On a dosing gantry, a U-shaped PTFE carriage hangs round a square beam, open at the top. The part to design closes it and holds a level sensor out in front.

Datum: beam's axis (y positive to the rear); heights from the carriage's top face, which is 0.2 mm above the beam.
- Carriage top: 44 mm wide, from y 22.2 to -32, then 26 mm wide to y -70. M3 threads at x ±15, y -26 and 18.7.
- Sensor: M18 barrel, upright at y -90, held by nuts of 22 mm across flats above and below.
- A tube fitting with a 9 mm head stands in the carriage at y -49 and must be reached from above.
- Load: 3 N at the sensor.
- Acid fumes and drips, directly over open sample tubes: no metal may shed into them.
- 200 a year.

Since the plate lies 0.2 mm over the beam, it is also the carriage's upper sliding face. PTFE does both jobs: it slides dry and sheds no metal into the samples.

It is milled from sheet, 44 mm wide like the carriage, 129 mm long and 6 mm thick. The front edge is 17 mm beyond the sensor's axis, which supports the nuts fully; their corners reach 12.7 mm.

PTFE is soft, so I check the overhang. The carriage supports the plate to y -70, which leaves 20 mm to the sensor. The plate only rests on that edge; the nearest screws are 44 mm behind it, and the plate bends over that length too. With 3 N and a modulus near 500 MPa the sensor sinks 3 × 20² × (20 + 44) / (3 × 500 × 792) = 0.065 mm, still less than the 0.2 mm play over the beam.

The sensor's hole is 18.3 mm. A 10 mm hole lets the tube fitting's head through, so the line can be changed without removing the plate. Four M3 screws are countersunk, so nothing stands up to catch drips or cables. They are of stainless A4 with a PTFE coating, since bare heads would corrode in the fumes and shed metal into the tubes.

The part in CadQuery (millimetres):

```python
"""Head plate."""

import cadquery as cq

SIDES = (-1, 1)
CLEAR = {3: 3.4, 4: 4.5, 5: 5.5}
COUNTERSINK = 2.24  # ISO 10642 head, in thread diameters
LEAD_IN = 0.5

BEAM = 30
CARRIAGE_W = 44
CARRIAGE_WALL = 7
CARRIAGE_PLAY = 0.2
CARRIAGE_TOP = BEAM / 2 + CARRIAGE_PLAY
CARRIAGE_REAR = CARRIAGE_TOP + CARRIAGE_WALL
CARRIAGE_SCREWS = [(s * 15, y) for s in SIDES for y in (-26, CARRIAGE_REAR - CARRIAGE_WALL / 2)]
HEAD_PLATE_T, HEAD_PLATE_FRONT, SENSOR_Y, FEED_Y = 6, -107, -90, -49
SENSOR_D = 18


def make_head_plate():
    return (
        cq.Workplane("XY", origin=(0, (CARRIAGE_REAR + HEAD_PLATE_FRONT) / 2, 0))
        .box(CARRIAGE_W, CARRIAGE_REAR - HEAD_PLATE_FRONT, HEAD_PLATE_T, centered=(True, True, False))
        .edges("|Z")
        .fillet(3)
        .faces(">Z")
        .workplane(origin=(0, 0, HEAD_PLATE_T))
        .pushPoints([(0, SENSOR_Y)])
        .cskHole(SENSOR_D + 0.3, SENSOR_D + 0.3 + 2 * LEAD_IN, 90)  # M18 sensor
        .pushPoints([(0, FEED_Y)])
        .hole(10)
        .pushPoints(CARRIAGE_SCREWS)
        .cskHole(CLEAR[3], COUNTERSINK * 3, 90)
    )


result = make_head_plate()
```
